Two ball bushings share one bore in a slide's carriage, and fresh grease has to reach both from a single point. Design what goes between them.

- Carriage bore: 28 mm.
- Bushings: 28 mm outside, with steel shells from 22.5 mm outward. The gap between them is at least 4.2 mm.
- Shaft through the middle: 16 mm, moving at up to 500 mm/s; don't touch it.
- Grease arrives through a 4 mm hole in the wall of the bore, at the middle of the gap.
- The part may settle at any angle.
- It keeps the bushings apart; no other load.
- Two per slide, 4,000 a year.

Grease must get from the bore's wall to the shaft whichever way the ring has turned. A groove 2 mm wide and 25 mm across at its floor runs round the outside, so it always faces the supply hole. One 1.5 mm drilling straight across makes two openings from the groove to the inside, and the grease spreads from there along the shaft into both bushings.

The ring is 4 mm long, which leaves at least 0.2 mm of end play. At 27.9 mm outside it slips into the bore. Its 22 mm bore clears the shaft by 3 mm all round, yet the ends still bear on the bushings' steel shells.

It carries almost nothing, so I turn it from 6061-T6 tube and drill it in a jig. The edges of both ends are chamfered 0.3 mm.

The model, in OpenSCAD:

```openscad
// Grease ring.

$fn = 96;

EDGE = 0.3;
BUSH_D = 28;
GREASE_RING_D = BUSH_D - 0.1;
GREASE_RING_BORE = 22;
GREASE_RING_L = 4;
GREASE_GROOVE_D = 25;
GREASE_GROOVE_W = 2;
GREASE_HOLE = 1.5;

// A groove round the z axis, from z up.
module groove(inner_d, outer_d, z, width) {
    rotate_extrude()
        translate([inner_d / 2, z])
            square([(outer_d - inner_d) / 2, width]);
}

module ring(d, hole, length, lead = 0) {
    rotate_extrude()
        polygon([
            [hole / 2 + lead, 0],
            [d / 2 - lead, 0],
            [d / 2, lead],
            [d / 2, length - lead],
            [d / 2 - lead, length],
            [hole / 2 + lead, length],
            [hole / 2, length - lead],
            [hole / 2, lead]
        ]);
}

difference() {
    ring(GREASE_RING_D, GREASE_RING_BORE, GREASE_RING_L, EDGE);
    groove(GREASE_GROOVE_D, BUSH_D, (GREASE_RING_L - GREASE_GROOVE_W) / 2, GREASE_GROOVE_W);
    translate([0, 0, GREASE_RING_L / 2])
        rotate([0, 90, 0])
            cylinder(d = GREASE_HOLE, h = BUSH_D, center = true);
}
```
